One small part does two jobs between a hydrogen cartridge and its regulator: it pushes the cartridge's valve open, and it gives the regulator a seat to close on.

Zero is the face on which the cartridge rests, positive into the regulator. The valve sits in a 2.2 mm bore in the cartridge's nose and is open when pushed back to 2.5 mm. Its pin then covers whatever pushes it. The nose ends at 5.7 mm, and an O-ring of 3.3 x 1 mm must seal there, squeezed to 0.8 mm. The regulator's body offers a 5.25 mm bore with its floor at 7.2 mm, then a 2.5 mm hole up to 9 mm. A soft rubber pad closes the seat at 9.2 mm and lifts 0.2 mm.

Inlet pressure is up to 30 bar and should disturb the outlet by less than 0.1 bar; the regulator's piston has 103 mm² of area. Flow is 0.25 litres a minute. 4,000 a year.

Inlet pressure acts on the seat, so the seat must be small. At 0.6 mm across, 30 bar pushes with 3 x 0.283 = 0.85 N, which shifts the outlet by 0.85 / 103 N/mm², or 0.08 bar. A 0.4 mm orifice through it is 1 mm long; behind it the bore widens to 1 mm, so the fine drill goes only a short way.

A 2 mm pin reaches into the cartridge. As the valve covers its end, gas enters through a 0.6 mm cross hole 1 mm further back.

The flange, 5.1 mm wide, lies between 6.5 and 7.2 mm. Its front gives the O-ring its 0.8 mm gap, and its back rests on the body's floor. Pressure thus presses the needle home, and the 2.53 mm shank only has to hold it in place and keep in the outlet's gas, at 0.44 + 0.08 = 0.52 bar with a full cartridge, not to seal 30 bar.

C360 brass suits these tiny drilled features and leaves a clean seat. The needle is turned from bar in two clampings.

The part in build123d (millimetres):

```python
"""Needle. One end opens the cartridge's valve, the other is the regulator's seat."""

import math
from build123d import *

DRAFT = 1
NOSE_L = 5.7
INLET_L = 7.2
SEAT_WALL_Z = 9
PISTON_Z = 9.6
PISTON_LIFT = 0.2
PAD_T = 0.8
PAD_SINK = 0.6
NEEDLE_D, NEEDLE_Z, NEEDLE_BORE, NEEDLE_CROSS_D, NEEDLE_SHANK_D, NEEDLE_PRESS = 2, 2.5, 1, 0.6, 2.5, 0.03
NEEDLE_FLANGE_D, NECK_SEAL_GAP, SEAT_D, ORIFICE_D, ORIFICE_L = 5.1, 0.8, 0.6, 0.4, 1  # the neck's O-ring lies on the flange, so the press fit never sees 30 bar
SEAT_Z = PISTON_Z + PAD_SINK - PAD_T - PISTON_LIFT


def tan(degrees):
    return math.tan(math.radians(degrees))


def post(d, z0, z1, at=((0, 0),), draft=DRAFT, mode=Mode.ADD):
    """Round bosses, d across at z0, that narrow toward z1 (or widen, with a negative draft)."""
    near, far = d / 2, d / 2 - abs(z1 - z0) * tan(draft)
    with Locations(*[(x, y, (z0 + z1) / 2) for x, y in at]):
        if draft:
            Cone(*((near, far) if z1 > z0 else (far, near)), abs(z1 - z0), mode=mode)
        else:
            Cylinder(near, abs(z1 - z0), mode=mode)


def bore(d, z0, z1, at=((0, 0),), draft=0):
    """Holes, d across at their mouth z0."""
    post(d, z0, z1, at, draft, Mode.SUBTRACT)


def turned(points, mode=Mode.ADD):
    """A profile of (radius, z), revolved about Z."""
    with BuildSketch(Plane.XZ) as profile:
        with BuildLine():
            Polyline(*points, close=True)
        make_face()
    return revolve(profile.sketch, Axis.Z, mode=mode)


def needle_profile():
    pin, shank, flange, seal = NEEDLE_D / 2, (NEEDLE_SHANK_D + NEEDLE_PRESS) / 2, NEEDLE_FLANGE_D / 2, NOSE_L + NECK_SEAL_GAP
    return [(pin - 0.2, NEEDLE_Z), (pin, NEEDLE_Z + 0.2), (pin, seal), (flange, seal), (flange, INLET_L), (shank, INLET_L), (shank, SEAT_WALL_Z - 0.3), (SEAT_D / 2, SEAT_Z)]


with BuildPart() as needle:
    turned([(0, NEEDLE_Z), *needle_profile(), (0, SEAT_Z)])
    bore(NEEDLE_BORE, NEEDLE_Z, SEAT_Z - ORIFICE_L)
    bore(ORIFICE_D, NEEDLE_Z, SEAT_Z)
    with Locations((0, 0, NEEDLE_Z + NEEDLE_D / 2)):  # the gas gets in here, as the valve's pin covers the end
        Cylinder(NEEDLE_CROSS_D / 2, NEEDLE_FLANGE_D, rotation=(90, 0, 0), mode=Mode.SUBTRACT)

result = needle.part
```
